Design the bearing housing for a robot's turning joint. The same part serves the body and, upside down, the neck.

1. It holds two 6805 bearings (25 x 37 x 7 mm), their inner rings kept 18 mm apart by a spacer on a hollow spindle.
2. One bearing carries the weight. The other is preloaded with 65 N by a wave washer, 36.6 mm across and 3 high when free.
3. It joins a 3 mm deck with a 43 mm centre hole and four 4.5 mm holes at 45° on a 55 mm circle.
4. Two hardened 5 mm stop pins stand in it on the same circle, 22° forward of the left-right line, and pass the deck. They are struck 15 mm above the deck's underside with up to 255 N.
5. The worst radial load on a bearing is 490 N.
6. A servo case stands 33.75 mm from the axis.
7. Indoor use; 40 a year.

Both bearing seats, the pilot and the flange's face share one axis, so this is a lathe part. I turn it from 6061 bar, drill the flange in a jig and ream the two pin holes to 4.98 mm, for a press fit.

The hub is 32 mm long, and its 45 mm barrel leaves 4 mm of wall round the pressed bearing. The seat that carries the weight is 0.02 mm under the bearing's size, for a press fit. The other is 0.02 over and 1.7 mm deeper, so its ring slides on the wave washer. Preload then doesn't depend on exact lengths.

A 42.8 mm pilot centres the hub in the deck. The flange is 64 mm across, which clears the servo by 1.75 mm.

Its 10 mm thickness is there for the stop pins. At 255 N, 15 mm up, the hole's edge sees 255 / (5 · 10) · (4 + 6 · 15 / 10) = 66 MPa, well within 6061. Four M4 threads take the deck's screws.

The model, in OpenSCAD:

```openscad
// Hub.

$fn = 192;

TURN_RANGE = 45;
OVERRUN = 5;
// the pressed bearing's seat and the pin holes are PRESS under size, the sliding bearing's seat as much over
LEAD_IN = 0.5;
PRESS = 0.02;
DECK_T = 3;
BEARING_OD = 37;
BEARING_W = 7;
WAVE_ROOM = 1.7;
HUB_D = 45;
HUB_L = 32;
HUB_BORE = 34;
HUB_PILOT_D = 43;
HUB_FLANGE_D = 64;
HUB_FLANGE_T = 10;
HUB_PCD = 55;
FINGER_W = 12;
STOP_D = 5;
STOP_ANGLE = TURN_RANGE + OVERRUN + round(asin((FINGER_W + STOP_D) / HUB_PCD));
eps = 0.01;

function polar(radius, angle) = [radius * cos(angle), radius * sin(angle)];

function circle_of(diameter, count = 4, start = 45) =
    [for (k = [0 : count - 1]) polar(diameter / 2, start + 360 * k / count)];

function reversed(points) = [for (i = [len(points) - 1 : -1 : 0]) points[i]];

STOPS = [for (side = [-1, 1]) polar(HUB_PCD / 2, -90 + side * STOP_ANGLE)];

// A solid of revolution about z, from (diameter, z) corners.
module turned(points) {
    rotate_extrude()
        polygon([for (p = points) [p[0] / 2, p[1]]]);
}

HUB_END = DECK_T - HUB_L;

// A bearing's seat in the hub, from its mouth inward.
function seat_profile(face, way, diameter, depth) = [
    [BEARING_OD + 2 * LEAD_IN, face],
    [diameter, face + way * LEAD_IN],
    [diameter, face + way * depth],
    [HUB_BORE, face + way * depth]
];

FIXED_SEAT = seat_profile(HUB_END, 1, BEARING_OD - PRESS, BEARING_W);
SLIDING_SEAT = seat_profile(DECK_T, -1, BEARING_OD + PRESS, BEARING_W + WAVE_ROOM);
HUB_PILOT = [
    [HUB_PILOT_D - 1.2, DECK_T],
    [HUB_PILOT_D - 0.2, DECK_T - LEAD_IN],
    [HUB_PILOT_D - 0.2, 0],
    [HUB_FLANGE_D, 0]
];
HUB_BARREL = [
    [HUB_D - 1, HUB_END],
    [HUB_D, HUB_END + LEAD_IN],
    [HUB_D, -HUB_FLANGE_T],
    [HUB_FLANGE_D, -HUB_FLANGE_T]
];

module flange_holes(points, diameter) {
    for (p = points)
        translate([p[0], p[1], -HUB_FLANGE_T - eps])
            cylinder(d = diameter, h = HUB_FLANGE_T + 2 * eps);
}

module hub() {
    difference() {
        turned(concat(HUB_PILOT, reversed(HUB_BARREL), FIXED_SEAT, reversed(SLIDING_SEAT)));
        flange_holes(circle_of(HUB_PCD), 4);
        flange_holes(STOPS, STOP_D - PRESS);
    }
}

hub();
```
